On the M8 x 1 end of a ball screw, this nut clamps two bearing inner rings through a hardened sleeve, 12 mm outside and 8 inside with 0.3 mm chamfers, and must not work loose under 1,070 N of thrust that reverses at every stroke. The thread begins 0.5 mm before the sleeve's face and ends 9 mm behind it; a coupling starts 9.5 mm behind that face, and the finished screw group later passes through a 28 mm hole. It runs in a closed space at 3,000 rpm, and 2,000 are needed a year.

A nut whose face is out of square bends the screw, so the face and the M8 x 1 thread are turned in one chucking, from C45 bar.

At 8 mm long it uses eight threads and leaves 1.5 mm to the coupling. The thrust alone presses the sleeve's flat face, 8.6 to 11.4 mm across, with 1,070 / 44 = 24 MPa; the bearing clamp comes on top.

The outside is 17 mm, well inside the 28 mm hole. Four flats, 14 across, take a plain spanner. Between two of them the full round is left, and there an M3 hole runs in at mid-length for a set screw that locks the nut on its thread. The 4.5 mm wall holds a 4 mm screw without anything standing proud.

CAD program (CadQuery, mm):

```python
"""Locknut."""

import cadquery as cq

LEAD_IN = 0.5
NUT_D, NUT_AF, NUT_T = 17, 14, 8

nut = (
    cq.Workplane("XY")
    .circle(NUT_D / 2)
    .extrude(NUT_T)
    .faces("<Z or >Z")
    .edges()
    .chamfer(LEAD_IN)
    .cut(cq.Workplane("XY").circle(8 / 2).extrude(NUT_T))
)

flats = cq.Workplane("XY").box(NUT_AF, NUT_AF, 2 * NUT_T).rotate((0, 0, 0), (0, 0, 1), 45)
nut = nut.intersect(flats)

cross_hole = cq.Workplane("YZ", origin=(0, 0, NUT_T / 2)).circle(3 / 2).extrude(NUT_D)
result = nut.cut(cross_hole)
```
